Two exercise gloves each close at the wrist with a free cloth tab that lands on a loop-faced surface. The same fastening piece, fixed under the tab, serves both: 40,000 a year.

Measured from the piece's centre:

- The tab's free end lies 18 mm away.
- On the narrower tab, the side edges lie about 14.5 and 15.5 mm away. At the free end its corners are rounded, at 5 mm on the nearer side edge and 16 mm on the farther one.
- On that glove, a slit that must stay free begins 13.4 mm away, on the side opposite the free end.
- The tab lies 1.2 mm above the loop face.
- The tab may be pulled along its length with 20 N.
- The wearer opens and closes it with one hand, many times a week.

The narrower tab sets the size. With the slit 13.4 mm from the centre, a width of 24 mm keeps the hooks 1.4 mm clear of it. A length of 26 mm leaves at least 1.5 mm to the tab's side edges, so the hooks do not reach past them and scratch the skin. At the narrower tab's rounder corner they come level with the edge, to within 0.2 mm.

The area is 24 × 26 = 624 mm². A 20 N pull shears it with 0.03 MPa, which is light work for hook tape and still easy to peel with one hand.

It is die-cut from 1.2 mm hook tape, which fills the gap under the tab. The corners are rounded at 1.5 mm, because a sharp corner is where a patch starts to lift. The wider tab has room to spare, so one cutting die covers both gloves.

The model, in FreeCAD:

```python
"""Tab hook patch."""

import FreeCAD as App
import Part
from FreeCAD import Vector

HOOK_T = 1.2


def hook_patch(width, length, thickness=HOOK_T):
    patch = Part.makeBox(width, length, thickness, Vector(-width / 2, -length / 2, -thickness))
    corners = [e for e in patch.Edges if e.BoundBox.ZLength > thickness / 2]
    return patch.makeFillet(1.5, corners)


def cut_tab_hook_patch():
    return hook_patch(24, 26)


result = cut_tab_hook_patch()
Part.show(result)
```
